Close the rear end of a lifting fork's tail, as far as its neighbours allow. The tail is 118 mm wide over its side walls, which stand on a steel tray. Zero is its centre line and the top of the tray's floor; the tray ends at y = 0.

A 15 mm slider plate stands at x = -59 to -44 and ends 5 mm short of the tray's end. It takes the fork's push and pull, 1 kN and 1.9 at peak, and wants bracing. A fixed ramp enters the tail from behind at x = 38.5 to 48.5, at any height. A cam follower, 22 in diameter, has its axis 12 mm ahead of the tray's end and 47 up. To fit it, its roller must start at x = 12 and move outward.

The top cover's underside is 75 up. It needs two M4 threads at x = ±24, 63.5 up, facing rearward. Indoors; 600 a year.

The ramp decides the outline. The plate starts at the slider plate's side and stops at x = 34, which leaves 4.5 mm to the ramp. It is laser-cut S235, 93 x 70 x 5 mm, welded to the tray's floor and to the end of the slider plate, which it braces.

The follower overlaps the plate's thickness while it is being fitted. So a notch 20 mm high runs in from the open side to x = 9. At the plate the roller is only 17 mm high, and passes with 1.5 mm above and below.

Above the notch a 13 mm strip remains, with one cover screw in its middle. The 5 mm plate gives both M4 threads seven turns. The top edge stays 5 mm under the cover.

The model, in OpenSCAD:

```openscad
// Tail plate.
//
// z = 0 lies 12 below the top of the tray's floor; y = 0 is the middle of the plate's thickness, 2.5 ahead of the tray's end.

$fn = 96;

SKIN = 3;
FORK_H = 90;
FORK_T = 5;
TRAY_Z = 7;
TRAY_FLOOR = TRAY_Z + FORK_T;
TAIL_RIM = FORK_H - SKIN;
TAIL_SCREW_X = 24;
TAIL_SCREW_Z = 75.5;
TAIL_HALF = 59;
FOLLOWER_AT = [570, 59];  // y and z on the fork, whose tray ends at y = 582
SIDES = [1, -1];  // right, left

// A rectangle between two pairs of edges.
module window(u0, u1, v0, v1, radius = 0) {
    if (radius > 0)
        offset(r = radius)
            offset(delta = -radius)
                window(u0, u1, v0, v1);
    else
        translate([u0, v0])
            square([u1 - u0, v1 - v0]);
}

// Round holes in the sketch.
module pierce(points, d) {
    for (p = points)
        translate(p)
            circle(d = d);
}

module tail_plate() {
    rotate([90, 0, 0])
        linear_extrude(height = FORK_T, center = true)
            difference() {
                window(-TAIL_HALF, TAIL_SCREW_X + 10, TRAY_FLOOR, TAIL_RIM - 5);  // the rear ramp passes beside it
                window(TAIL_SCREW_X - 15, TAIL_HALF, FOLLOWER_AT[1] - 10, FOLLOWER_AT[1] + 10, 2);  // room to fit the rear follower
                pierce([for (s = SIDES) [s * TAIL_SCREW_X, TAIL_SCREW_Z]], 4);
            }
}

tail_plate();
```
